Design the corner joint of a 200 mm cubic frame for a laboratory rig.

Background: three square rails, 20 x 20 mm and 160 mm long, meet at right angles at each corner. Their centre lines cross in one point, and their ends stand 10 mm from it.

Requirements:
- Hold each rail by one M5 x 12 button screw in its centre. The head is 9.5 mm across and 2.75 mm high; the rail's thread is 13 mm deep.
- Use at least 9 mm of that thread.
- All three screws must go in with a straight hexagon key, and no head may stand out from the frame.
- Carry the 6.7 kg rig when it is lifted by one corner.
- 80 a year, for indoor use.

The rails leave a 20 mm cube, and three screws have to cross inside it. Each enters through the face opposite its rail, down a 10 mm bore that is 18 mm deep. That leaves a 2 mm wall with a 5.5 mm hole, so a 12 mm screw puts 10 mm into the rail.

The three bores cross in the middle. A seated head reaches 2 + 2.75 = 4.75 mm in from the rail's face, while the crossing bores start at 5 mm. No head therefore blocks the next screw. A thicker wall would push the heads into each other's way.

The thin wall is squeezed between head and rail end, so it isn't left to bend under the screw's pull. The cube is 6061-T6 square bar, sawn, faced and milled, then anodised black. Lifting puts only 66 N on it.

The model, in CadQuery:

```python
"""Corner cube. The rails meet its +X, +Y and +Z faces; each screw goes in through the face opposite."""

import cadquery as cq

M3, M4, M5, M8 = 3, 4, 5, 8
CLEAR = {M3: 3.4, M4: 4.5, M5: 5.5, M8: 8.4}
PROFILE = 20
CUBE_ACCESS, CUBE_WALL, CUBE_EDGE = 10, 2, 0.4

cube = (
    cq.Workplane("XY")
    .box(PROFILE, PROFILE, PROFILE)
    .edges("not (>X and >Y)")
    .chamfer(CUBE_EDGE)
)
for face in ("<X", "<Y", "<Z"):
    cube = (
        cube.faces(face)
        .workplane(origin=(0, 0, 0))
        .cboreHole(CLEAR[M5], CUBE_ACCESS, PROFILE - CUBE_WALL)
    )

result = cube
```
